An octocopter's front equipment wall, 2 mm thick, stands 38 mm ahead of the front face of a 3 mm leg arch. Two spacers hold the wall off the arch, 62 mm to either side of the centre line, each taking an M3 by 8 screw through the wall and another through the arch. The wall steadies a tray with a half-kilogram camera, so allow 5 N in any direction at each spacer. The craft is used outdoors, and 300 spacers are made a year.

Length is what matters here: 38 mm between square end faces, so that the wall stands parallel to the arch. Turning from bright bar gives that directly.

I take 6061 aluminium, 6 mm across. That leaves 1.5 mm of wall round an M3 thread. With 5 N across the far end, the moment at the other is 0.19 N·m, and the stress is about 10 MPa.

Each end is threaded 8 mm deep. The screws reach 6 mm in through the wall and 5 mm through the arch, so neither bottoms. The drillings stop at 10.5 mm plus their points, and the middle stays solid, which saves drilling right through.

The ends have 0.3 mm chamfers, so that no burr holds the faces off. Black anodising protects the bar outdoors.

The model, in FreeCAD:

```python
"""Wall spacer."""

import math
import FreeCAD as App
import Part
from FreeCAD import Vector

PLATE, LEG_PLATE = 2, 3
M3_CORE = 2.5
SPACER_D, SPACER_THREAD, SPACER_DRILL = 6, 8, 10.5
BREAK = 0.3
LEG_GAP = 110
LEG_FACE = LEG_GAP / 2 + LEG_PLATE
WALL_Y = -98
WALL_SPACER = -WALL_Y - PLATE - LEG_FACE


def drill_point(diameter):
    return diameter / 2 / math.tan(math.radians(59))


length = WALL_SPACER

rod = Part.makeCylinder(SPACER_D / 2, length)
rod = rod.makeChamfer(BREAK, [e for e in rod.Edges if isinstance(e.Curve, Part.Circle)])
if length <= 2 * SPACER_DRILL:
    rod = rod.cut(Part.makeCylinder(1.5, length))
else:
    thread = Part.makeCylinder(1.5, SPACER_THREAD)
    drill = Part.makeCylinder(M3_CORE / 2, SPACER_DRILL)
    point = Part.makeCone(M3_CORE / 2, 0, drill_point(M3_CORE), Vector(0, 0, SPACER_DRILL))
    bore = thread.multiFuse([drill, point]).removeSplitter()
    for end in (bore, bore.mirror(Vector(0, 0, length / 2), Vector(0, 0, 1))):
        rod = rod.cut(end)

result = rod.removeSplitter()
Part.show(result)
```
